- Guides one end of a long keycap, so that the cap stays level. 500,000 a year; the same piece serves at left and right ends.
- Datum: board's top face on the slider's axis; Y rear, Z up.
- Board 1.6 mm thick, holes 4.0 mm at Y −8.24 and 3.05 mm at Y 7. No access from below at assembly.
- Slider: 4 × 6.8 mm (X × Y), foot at Z 4.2, travels 4 mm down. Lugs at its foot, 5.6 wide, Y 2 to 3.4, 1.6 high, must stop it when the cap is pulled.
- Cap's boss: oval, 5.5 × 6.4 mm, comes down to Z 7.6. Its skirt comes down to Z 6.6, outside Y ±7.5.
- Steel wire, 1.6 mm, turns about Y −8.6, Z 3 and leaves sideways; its arm, in the middle plane, swings from 22° up to 4.5° down.
- Pulling the cap lifts the housing with 25 to 45 N.

Two things must spring here, the catch in the board and the clip on the wire, so the material is nylon (PA6), injection moulded.

A tower 7.6 × 9.6 mm and 9 mm high guides the slider with 0.3 mm a side at its narrowest. Its bore is rounded out for the cap's boss, which leaves side walls of only 0.6 mm. Grooves end at Z 6.2, 0.4 mm above the resting lugs, and stop the slider.

A rigid hook enters the front hole first; then the housing swings down until a sprung prong catches in the rear one. Both barbs have a land that holds under pull. I estimate 35 N when damp. With a 1.22 mm cross on the slider the tightest caps would unclip the housing: it falls 10 N short of their 45 N. So I ask the slider's designer to thin the cross to 1.19 mm, which leaves it 0.02 instead of 0.05 mm tight in the cap's 1.17 mm socket. Grip goes with tightness: a mean of 35 N at 0.05 mm is 7 N per 0.01 mm, so every cap loses about 21 N. The tightest then pull with 24 N, which the catch holds, and the loosest with only 4 N. That still draws the cap's far end down in typing, which takes half the finger's force, a newton or two; the key switch's own stem keeps the cap on. The prong is 2.2 mm wide in the hole but 6 mm at its bridge, which two gussets stiffen.

Cheeks on both sides carry 1.7 mm clips with a 1.4 mm mouth, so one piece fits either end. Two side slides in the mould form them.

The part in CadQuery (millimetres):

```python
"""Stabiliser housing."""

from math import radians, tan
import cadquery as cq

DRAFT = 2
RIB_DRAFT = 0.75
PLAY = 0.2
BOARD_T = 1.6
TOWER_W, TOWER_D, TOWER_H, GUIDE_PLAY, WINDOW_W, WINDOW_H = 7.6, 9.6, 9, 0.3, 2.4, 6.4
CHEEK_T, FLOOR_T, CLIP_H, CLIP_FRONT, CLIP_SLIT_L = 2.1, 1.2, 4.9, -10.4, 3.3
HOOK_W, HOOK_Y, BARB, BARB_Z = 2.4, -9.8, 0.8, -BOARD_T - 0.3
BARB_RAMP, BARB_RISE = 0.2, 0.1  # each barb wedges on the board with a short ramp; its land, rising on the prong, holds when a cap is pulled
PRONG_W, PRONG_T, PRONG_Y, BRIDGE_W, BRIDGE_T, BRIDGE_Z = 2.2, 1.1, 8.05, 6, 1.2, 5
SHOULDER_Z, GUSSET_L, GUSSET_T = 0.3, 2.8, 1  # above the board the prong is as wide as its bridge
SLIDER_W = 4
SLIDER_D = 6.8
SLIDER_Z = 4.2
SPINE_T = 1.4
LUG_W = 5.6
LUG_H = 1.6
WIRE_D = 1.6
WIRE_Y = -8.6
WIRE_Z = 3
ARM_ANGLE = 22
CLIP_D = 1.7
CAP_BOSS_L, CAP_BOSS_W = 6.4, 5.5  # oval, its length along Y

root, tip = TOWER_D / 2 - 0.6, BARB_Z - 1.2
room = 2 * (GUIDE_PLAY + TOWER_H * tan(radians(RIB_DRAFT)))

shoulder = BRIDGE_W / 2 - (BRIDGE_Z - SHOULDER_Z) * tan(radians(DRAFT))
prong_front = (
    cq.Workplane("XZ")
    .rect(PRONG_W, -2 * tip)
    .extrude(-PRONG_Y - BARB)
    .polyline([(-BRIDGE_W / 2, BRIDGE_Z), (-shoulder, SHOULDER_Z), (shoulder, SHOULDER_Z), (BRIDGE_W / 2, BRIDGE_Z)])
    .close()
    .extrude(-PRONG_Y - BARB)
)
prong = (
    cq.Workplane("YZ", origin=(0, PRONG_Y, 0))
    .polyline([(-PRONG_T - 0.1, BRIDGE_Z), (-PRONG_T, tip), (-PLAY, tip), (BARB, BARB_Z - 0.1), (BARB, BARB_Z + BARB_RISE),
               (BARB_RAMP, BARB_Z), (0, -BOARD_T), (-0.1, BRIDGE_Z)])
    .close()
    .extrude(BRIDGE_W / 2, both=True)
    .intersect(prong_front)
)

housing = (
    cq.Workplane("XY")
    .placeSketch(cq.Sketch().rect(TOWER_W, TOWER_D).vertices().fillet(0.5))
    .extrude(TOWER_H, taper=RIB_DRAFT)
)

# two cheeks with the wire's clips
cheeks = (
    cq.Workplane("XY", origin=(0, (CLIP_FRONT - root) / 2, 0))
    .rarray(TOWER_W - CHEEK_T - 0.1, 1, 2, 1)
    .rect(CHEEK_T - 0.1, -CLIP_FRONT - root)
    .extrude(CLIP_H, taper=RIB_DRAFT)
)
clip = (
    cq.Workplane("YZ", origin=(0, WIRE_Y, WIRE_Z))
    .circle(CLIP_D / 2)
    .extrude(TOWER_W, both=True)
    .transformed(rotate=(0, 0, ARM_ANGLE))
    .center(-3 / 2, 0)
    .rect(3, WIRE_D - PLAY)
    .extrude(TOWER_W, both=True)
)
# a slit lets the upper jaw spring
slit = (
    cq.Workplane("YZ", origin=(0, WIRE_Y + CLIP_SLIT_L / 2, WIRE_Z + 0.1))
    .rect(CLIP_SLIT_L, 1)
    .extrude(TOWER_W, both=True)
)
housing = housing.union(cheeks).cut(clip).cut(slit)

# floor between the cheeks
housing = housing.union(
    cq.Workplane("XY", origin=(0, HOOK_Y, 0))
    .box(TOWER_W - CHEEK_T, -HOOK_Y - root, FLOOR_T, centered=(True, False, False))
)

# rigid hook
housing = housing.union(
    cq.Workplane("YZ", origin=(0, HOOK_Y, 0))
    .polyline([(1.2, 0), (0, 0), (0, -BOARD_T), (-BARB_RAMP, BARB_Z), (-BARB, BARB_Z), (-BARB, BARB_Z - 0.5), (0.1, tip), (1.2, tip)])
    .close()
    .extrude(HOOK_W / 2, both=True)
)

# a bridge with two gussets, and the sprung prong that hangs from it
housing = housing.union(
    cq.Workplane("XY", origin=(0, root, BRIDGE_Z))
    .box(BRIDGE_W, PRONG_Y - 0.1 - root, BRIDGE_T, centered=(True, False, False))
)
for side in (-1, 1):
    housing = housing.union(
        cq.Workplane("YZ", origin=(side * (BRIDGE_W - GUSSET_T) / 2, TOWER_D / 2 - PLAY, BRIDGE_Z + BRIDGE_T))
        .polyline([(0, 0), (GUSSET_L, 0), (0, GUSSET_L)])
        .close()
        .extrude(GUSSET_T / 2, both=True)
    )
housing = housing.union(prong)

# guide for the slider
housing = housing.cut(
    cq.Workplane("XY")
    .rect(SLIDER_W + room, SLIDER_D + room)
    .extrude(TOWER_H, taper=RIB_DRAFT)
)

# grooves whose ends stop the slider's lugs when a cap is pulled off
housing = housing.cut(
    cq.Workplane("XY", origin=(0, (SLIDER_D - SPINE_T) / 2, 0))
    .rect(LUG_W + 2 * GUIDE_PLAY + 0.1, SPINE_T + room)
    .extrude(SLIDER_Z + LUG_H + 0.4, taper=RIB_DRAFT)
)

# room for the cap's boss
housing = housing.cut(
    cq.Workplane("XY")
    .slot2D(CAP_BOSS_L + room, CAP_BOSS_W + room, 90)
    .extrude(TOWER_H, taper=RIB_DRAFT)
)

# window for the wire's arm, widest at the bottom
window_draft = 2 * WINDOW_H * tan(radians(RIB_DRAFT))
housing = housing.cut(
    cq.Workplane("XY", origin=(0, -TOWER_D / 2 + 0.8, 0))
    .rect(WINDOW_W + window_draft, 2 + window_draft)
    .extrude(WINDOW_H, taper=RIB_DRAFT)
)

result = housing
```
